This part keeps a snake robot's body from slipping sideways, in water and on the ground, and carries one free wheel. It sits lengthwise on an 80 mm hull. Measure from the hull's axis and from the middle of the body.

M2 screw places lie 15° either side of the part's middle plane, 8 mm before and behind the body's middle. One screw on each side is used, both before or both behind. The wheel is 28 mm across and 5.6 mm over its hub, with its centre at 60.5 mm radius. Its rivet axle is 2.9 mm thick and steps to a 2.4 mm tenon for the far side.

Worst load at the tread: 30 N inward and 25 N sideways. The wheel must touch first, so stay below 70 mm radius. Neighbouring bodies swing close: at radius r, keep within 85 − 0.445 r of the middle. Fresh water and silt; 270 a year.

At 270 a year, a laser-cut blank and a press brake beat milling, and 5052 folds well and stands fresh water once anodised. One 0.8 mm sheet makes the whole part: two plates 6 mm apart, joined at the tip by two bridges, with a foot folded out from each plate. The 6 mm gap leaves the wheel's hub 0.2 mm a side.

The feet touch the hull at 15° either side, so their screws are 20.7 mm apart. The sideways load pulls on one with about 25 × 35.9/20.7 = 43 N. Each foot has holes before and behind the middle, so the same part suits either screw position.

The plates are 107 mm long at the root and slope to 56 mm at the tip, 66.5 mm from the axis. The wheel stands 8 mm higher, through a 32 mm window between the bridges. A tie holds the bridges in line during folding and is milled out afterwards. The axle holes are 3 and 2.5 mm, so the axle's shoulder seats on the far plate.

The model, in FreeCAD:

```python
"""Fin."""

import math
import FreeCAD as App
import Part
from FreeCAD import Vector

HULL_R = 40
FIN_SCREW_X = 8
FIN_L = 107
FIN_TIP_L = 56
FIN_TOP = 66.5
FIN_SHOULDER = 46.5
SHEET, FIN_GAP, FIN_WINDOW = 0.8, 6, 32
FOOT_ANGLE, FOOT_OUT, FOOT_FLAT, FOOT_END = 15, 4.5, 22, 1.5
FIN_EYE = (44, 48)
AXLE_R = 60.5
AXLE_D = 3
AXLE_TENON = 2.5
CLEAR = {2: 2.4, 2.5: 2.9, 4: 4.5}


def polar(r, angle):
    return r * math.cos(math.radians(angle)), r * math.sin(math.radians(angle))


FIN_SIDE = FIN_GAP / 2 + SHEET
FIN_EDGE = FIN_TOP - 2 * SHEET  # where the bridges' bends begin
FOOT = App.Placement(Vector(), App.Rotation(Vector(1, 0, 0), -FOOT_ANGLE)) * App.Placement(Vector(0, 0, HULL_R), App.Rotation())  # the +y foot touches the hull here, on its line of screws
FOOT_BEND = (FIN_SIDE + SHEET, (HULL_R + 2 * SHEET - (FIN_SIDE + SHEET) * polar(1, FOOT_ANGLE)[1]) / polar(1, FOOT_ANGLE)[0])
FOOT_IN = FOOT_BEND[0] * polar(1, FOOT_ANGLE)[0] - FOOT_BEND[1] * polar(1, FOOT_ANGLE)[1]  # where its flat begins


def on_foot(y, z):
    return FOOT.multVec(Vector(0, y, z))


def on_bend(centre, r, angle):
    y, z = polar(r, angle)
    return Vector(0, centre[0] + y, centre[1] + z)


def prism(points, direction):
    return Part.Face(Part.makePolygon(points + points[:1])).extrude(direction)


top_bend = (FIN_SIDE - 2 * SHEET, FIN_EDGE)
foot_mid = 180 + (90 - FOOT_ANGLE) / 2  # the middle of the foot's bend

# the +y half's section, from the middle of the bridge down the outside and back up the inside
p = [
    Vector(0, 0, FIN_TOP - SHEET),
    Vector(0, 0, FIN_TOP),
    Vector(0, FIN_SIDE - 2 * SHEET, FIN_TOP),
    Vector(0, FIN_SIDE, FIN_EDGE),
    Vector(0, FIN_SIDE, FOOT_BEND[1]),
    on_foot(FOOT_IN, SHEET),
    on_foot(FOOT_OUT, SHEET),
    on_foot(FOOT_OUT, 0),
    on_foot(FOOT_IN, 0),
    Vector(0, FIN_GAP / 2, FOOT_BEND[1]),
    Vector(0, FIN_GAP / 2, FIN_EDGE),
    Vector(0, FIN_GAP / 2 - SHEET, FIN_TOP - SHEET),
]
section = [
    Part.LineSegment(p[0], p[1]),
    Part.LineSegment(p[1], p[2]),
    Part.Arc(p[2], on_bend(top_bend, 2 * SHEET, 45), p[3]),
    Part.LineSegment(p[3], p[4]),
    Part.Arc(p[4], on_bend(FOOT_BEND, SHEET, foot_mid), p[5]),
    Part.LineSegment(p[5], p[6]),
    Part.LineSegment(p[6], p[7]),
    Part.LineSegment(p[7], p[8]),
    Part.Arc(p[8], on_bend(FOOT_BEND, 2 * SHEET, foot_mid), p[9]),
    Part.LineSegment(p[9], p[10]),
    Part.Arc(p[10], on_bend(top_bend, SHEET, 45), p[11]),
    Part.LineSegment(p[11], p[0]),
]
face = Part.Face(Part.Wire([s.toShape() for s in section]))
half = face.translated(Vector(-FIN_L / 2, 0, 0)).extrude(Vector(FIN_L, 0, 0))

# sloping ends, the wheel's window between the bridges, the small eyes
end = prism(
    [
        Vector(FIN_L / 2, -FIN_SIDE, FIN_SHOULDER),
        Vector(FIN_L / 2, -FIN_SIDE, FIN_TOP),
        Vector(FIN_TIP_L / 2, -FIN_SIDE, FIN_TOP),
        Vector(FIN_TIP_L / 2, -FIN_SIDE, FIN_EDGE),
    ],
    Vector(0, 2 * FIN_SIDE, 0),
)
eye = Part.makeCylinder(1, 2 * FIN_SIDE, Vector(FIN_EYE[0], -FIN_SIDE, FIN_EYE[1]), Vector(0, 1, 0))
for tool in (end, eye):
    half = half.cut(tool).cut(tool.mirror(Vector(), Vector(1, 0, 0)))
window = Part.makeBox(FIN_WINDOW, 2 * FIN_SIDE, 2 * (FIN_TOP - FIN_EDGE), Vector(-FIN_WINDOW / 2, -FIN_SIDE, FIN_EDGE))
half = half.cut(window)

# the foot tapers to both ends
taper = prism(
    [
        Vector(FOOT_FLAT / 2, FOOT_OUT, 0),
        Vector(FIN_L / 2, FOOT_IN + FOOT_END, 0),
        Vector(FIN_L / 2, FOOT_OUT, 0),
    ],
    Vector(0, 0, SHEET),
)
screw = Part.makeCylinder(CLEAR[2] / 2, SHEET, Vector(FIN_SCREW_X, 0, 0))
for tool in (taper, screw):
    for side in (tool, tool.mirror(Vector(), Vector(1, 0, 0))):
        half = half.cut(side.transformed(FOOT.toMatrix()))

fin = half.fuse(half.mirror(Vector(), Vector(0, 1, 0))).removeSplitter()
for way, d in ((1, AXLE_D), (-1, AXLE_TENON)):
    fin = fin.cut(Part.makeCylinder(d / 2, FIN_SIDE, Vector(0, 0, AXLE_R), Vector(0, way, 0)))

result = fin
Part.show(result)
```
